- Carries one edge of an energy chain's upper run where no lower run lies beneath it.
- The chain slides along it at up to 2 m/s. With its leads it weighs about 6.5 kg/m (estimate), shared by two bars.
- From the trough wall's inner face, the chain's cheeks run from 3 to 19 mm.
- Twelve steel bushes of 12 mm diameter stand out from the wall, at 102 mm from the bar's near end and then every 205 mm. Their centres lie 12.5 mm below the sliding height.
- Another bar ends 2 mm before the near end, and that gap must not open further. The trough goes on for 2,382 mm from the near end.
- Hall temperature: within 20 K of that at fitting.
- 80 a year.

Polyethylene slides on the chain's polyamide without grease and is cheap as bar. It also grows by about 0.2 mm per metre and kelvin, and that decides the holes.

The bar is sawn from 25 x 25 mm stock to 2,380 mm. Its width covers the cheeks with 6 mm to spare. The first hole is round, 12.2 mm, and fixes the bar beside its neighbour, so that the gap hardly changes. The other eleven are slots that allow 11 mm either way. The last bush is 2,255 mm from the fixed one, where growth is 0.45 mm per kelvin. The slots therefore cover about 24 K, against the 20 K asked.

All holes lie on the middle line, which puts the top at the sliding height. They are milled straight through from one side.

The model, in build123d:

```python
"""Long glide bar."""

import math
from build123d import *

TROUGH_L, TROUGHS, TROUGH_Y0 = 2920, 3, -770
TROUGH_Y = [TROUGH_Y0 + (k + 0.5) * TROUGH_L for k in range(TROUGHS)]
SLOT_PITCH = 205
TROUGH_SLOTS = [k * SLOT_PITCH for k in range(-7, 8)]
GLIDE_W = 25
GLIDE_H = 25
BUSH_D = 12
BUSH_PLAY = 0.2
GLIDE_GROWTH = 11
GLIDE_HOLE = BUSH_D + BUSH_PLAY
GLIDE_LONG = (5608, 2380)
X = Vector(1, 0, 0)
ON_FLOOR = (Align.CENTER, Align.CENTER, Align.MIN)


def bores(d, starts, way, length):
    with Locations(*[Plane(p, z_dir=way) for p in starts]):
        Cylinder(d / 2, length, align=ON_FLOOR, mode=Mode.SUBTRACT)


def outline(points, plane=Plane.XY, radius=0):
    """A sketch of a closed polygon that faces the way its plane does."""
    if sum(a[0] * b[1] - a[1] * b[0] for a, b in zip(points, points[1:] + points[:1])) < 0:
        points = points[::-1]
    with BuildSketch(plane) as sketch:
        Polygon(*points, align=None)
        if radius:
            fillet(sketch.vertices(), radius)
    return sketch.sketch


def glide_screws(start, length):
    return [t + y - start for t in TROUGH_Y for y in TROUGH_SLOTS if 0 < t + y - start < length]


def glide_bar(start, length, fixed, mitre=0):
    """fixed: which of its bushes stands in a round hole."""
    h, slots = GLIDE_H / 2, glide_screws(start, length)
    ramp = h * math.tan(math.radians(mitre))
    with BuildPart() as bar:
        extrude(outline([(-ramp, -h), (length, -h), (length, h), (ramp, h)], Plane.YZ), GLIDE_W / 2, both=True)
        bores(GLIDE_HOLE, [(-GLIDE_W / 2, slots.pop(fixed), 0)], X, GLIDE_W)
        with BuildSketch(Plane.YZ):
            with Locations(*[(y, 0) for y in slots]):
                SlotCenterToCenter(2 * GLIDE_GROWTH, GLIDE_HOLE)
        extrude(amount=GLIDE_W / 2, both=True, mode=Mode.SUBTRACT)
    return bar.part


result = glide_bar(*GLIDE_LONG, 0)
```
